All the thrust of an electric cylinder, 3,200 N both ways, passes from the screw's bearing into this head. From the barrel's rear face, the datum, backward: the bearing (30 mm outside, 14 mm wide) starts at 2 mm, and an M32 x 1 locking ring, 6.5 mm long with a 29.5 mm nose of 1.5 mm, clamps it from behind. A 15 mm spacer turns with the shaft just ahead of the bearing. In front sits a buffer, 27.8 mm across and 5 mm thick, with a 29 mm bead and a 17 mm bore; it starts 2 mm ahead of the datum and needs full backing. The barrel is 46 mm square with a 32 mm bore, and four M6 screws on a 32.5 mm square pass through into it. Behind, a plate with a 46.3 mm square pocket has its floor at 23 mm. Yearly need: 400.

The head needs a square outline with holes and a set of coaxial bores. I mill outline and holes from 6061 square bar, then turn it from both sides. It is 46 mm square and 23 mm long, so it bottoms in the plate's pocket. A 31.94 mm spigot, 5 mm long, enters the barrel.

Pulling loads press the bearing against a 4 mm web. Its front half lies within the spigot, which the barrel does not back, so only the 2 mm behind the datum ties it to the square body. In shear that is 3,200 / (π × 31.94 × 2) = 15.9 MPa, far below the 140 MPa or so at which 6061-T6 yields in shear. The web is relieved by 1 mm inside 24 mm diameter, so that the bearing's turning inner ring cannot rub. Pushing loads go into the M32 x 1 thread, which is 5.5 mm long behind a 2 mm relief.

The throat is 16 mm: it clears the 15 mm spacer by 0.5 mm all round, yet is smaller than the buffer's 17 mm bore, so the buffer is fully backed. The buffer's seat is 28 mm across with a 29.2 mm undercut for the bead.

The part in build123d (millimetres):

```python
"""Rear head."""

from build123d import *

LEAD_IN, EDGE = 0.5, 0.3
CLEARANCE = {2: 2.4, 2.5: 2.9, 3: 3.4, 4: 4.5, 5: 5.5, 6: 6.6}
RELIEF_W = 2
BODY, BODY_R = 46, 6
TIE_SQUARE = 32.5
TIE_D = 6
BORE = 32
SPIGOT_D, SPIGOT_L = BORE - 0.06, 5
BUFFER_SEAT_D, BUFFER_SEAT_L, UNDERCUT_D, UNDERCUT_W = 28, 3, 29.2, 1.5
REAR_THROAT_D = 16
REAR_SHOWN = 13
REAR_SUNK = 10
REAR_HEAD_L = REAR_SHOWN + REAR_SUNK
BEARING_D = 30
BEARING_W = 14
SHOULDER_D, SHOULDER_T, SHOULDER_RELIEF = 24, 2, 1  # the relief clears the inner ring
RING_THREAD = 32
RING_NOSE_L = 1.5
RING_RELIEF_D = RING_THREAD + 0.4
RING_THREAD_AT = SHOULDER_T + BEARING_W + RING_NOSE_L
TIES = [(a * TIE_SQUARE / 2, b * TIE_SQUARE / 2) for a, b in ((1, 1), (-1, 1), (-1, -1), (1, -1))]


def boss(d, z0, z1, mode=Mode.ADD):
    with Locations((0, 0, (z0 + z1) / 2)):
        Cylinder(d / 2, abs(z1 - z0), mode=mode)


def bore(d, z0, z1):
    boss(d, z0, z1, Mode.SUBTRACT)


def rims(part, *circles):
    """The round edges about the axis, each given as (diameter, z)."""
    return [e for e in part.edges().filter_by(GeomType.CIRCLE) for d, z in circles
            if abs(e.radius - d / 2) < 1e-4 and (e.arc_center - Vector(0, 0, z)).length < 1e-4]


def plain_section():
    with BuildSketch() as section:
        RectangleRounded(BODY, BODY, BODY_R)
    return section.sketch


seat_floor = BUFFER_SEAT_L - SPIGOT_L
with BuildPart() as head:
    extrude(plain_section(), REAR_HEAD_L)
    boss(SPIGOT_D, 0, -SPIGOT_L)
    bore(REAR_THROAT_D, -SPIGOT_L, SHOULDER_T)
    bore(SHOULDER_D, SHOULDER_T - SHOULDER_RELIEF, SHOULDER_T)
    bore(BUFFER_SEAT_D, -SPIGOT_L, seat_floor)
    bore(UNDERCUT_D, seat_floor - UNDERCUT_W, seat_floor)
    bore(BEARING_D, SHOULDER_T, REAR_HEAD_L)
    bore(RING_RELIEF_D, RING_THREAD_AT - RELIEF_W, RING_THREAD_AT)
    bore(RING_THREAD, RING_THREAD_AT, REAR_HEAD_L)
    chamfer(rims(head, (SPIGOT_D, -SPIGOT_L), (BEARING_D, RING_THREAD_AT - RELIEF_W)), LEAD_IN)
    chamfer(rims(head, (BUFFER_SEAT_D, -SPIGOT_L)), EDGE)
    with Locations(*TIES):
        bore(CLEARANCE[TIE_D], 0, REAR_HEAD_L)

result = head.part
```
